- Job: keep dust out of a linear axis whose slider reaches out through a long opening in the top.
- Opening: 58 mm wide, in a body 670 mm long. Datum: one end of the body, on its centre line.
- Magnet strips, 3 mm wide, lie along both edges of the opening, centred 30.6 mm from the centre line.
- At each end it is held down by M4 screws, 6 mm from the body's end and 20.6 mm either side of the centre line.
- The slider lifts it by 15 mm over guides of 40 mm radius, with slopes of 24° and a crest 72 mm long. The channel there is 68 mm wide.
- The slider passes along it some 20 million times.
- Workshop dust, some grease. 200 a year.

It must bend at every pass, stick to magnets and not rust. Hard-rolled 301 does all three, since cold rolling makes it magnetic.

Thickness settles the stress. So wide a strip can't curl across its width as it bends, which raises the stress by 1 / (1 − 0.3²). At 0.1 mm on a 40 mm radius it is 193,000 × 0.1 / (2 × 40 × (1 − 0.3²)) = 265 N/mm², low for spring steel. At 0.2 mm it would double. Fatigue over 20 million passes still has to be tested.

The width of 66 mm covers both magnets, whose outer edges lie 32.1 mm from the centre line, and leaves 1 mm each side in the slider's channel. The strip is laser-cut flat and stays flat when free. The hump is only the shape the slider gives it, and it takes up about 5 mm, so the blank is some 675 mm long. Two 4.5 mm holes at each end take the M4 screws.

CAD program (CadQuery, mm):

```python
"""X cover strip."""

import math
import cadquery as cq

CLEAR = {2: 2.4, 2.5: 2.9, 3: 3.4, 4: 4.5, 5: 5.5, 6: 6.6, 8: 9}
length, half_width, slider = 670, 33, 346
clamp_holes = 20.6
bridge_at, bridge, lap, wing, ramp, bend = 0, 33, 3, 14, math.radians(24), 40  # slider and strip under the cap
STRIP, STRIP_OVER = 0.1, 1  # its hump inside the cap bends the strip with 265 N/mm2 on X and Y and 303 on Z
CLAMP = (12, 1.5)

crest, rise = bridge + lap, wing + STRIP_OVER
hump = crest + rise / math.tan(ramp)
at = slider + bridge_at


def bend_ends(side):
    """Start and end of each bend on the upper (1) or lower (-1) face of the strip, along x."""
    s = side * STRIP / 2
    t = (bend + STRIP / 2) * math.tan(ramp / 2)
    along, up = t * math.cos(ramp), t * math.sin(ramp)
    dx, dz = s * math.sin(ramp), s * math.cos(ramp)
    half = [
        (-hump - t, s),
        (-hump + along - dx, up + dz),
        (-crest - along - dx, rise - up + dz),
        (-crest + t, rise + s),
    ]
    points = half + [(-x, z) for x, z in reversed(half)]
    return [(at + x, z + STRIP / 2) for x, z in points]


def draw_bends(profile, points):
    for start, end in zip(points[::2], points[1::2]):
        profile = profile.lineTo(*start).tangentArcPoint(end, relative=False)
    return profile


profile = draw_bends(cq.Workplane("XZ").moveTo(0, 0), bend_ends(-1))
profile = profile.lineTo(length, 0).lineTo(length, STRIP)
profile = draw_bends(profile, bend_ends(1)[::-1]).lineTo(0, STRIP).close()

strip = profile.extrude(half_width, both=True)

holes = (
    cq.Workplane("XY", origin=(length / 2, 0, -1))
    .rarray(length - CLAMP[0], 2 * clamp_holes, 2, 2)
    .circle(CLEAR[4] / 2)
    .extrude(STRIP + 2)
)

result = strip.cut(holes)
```
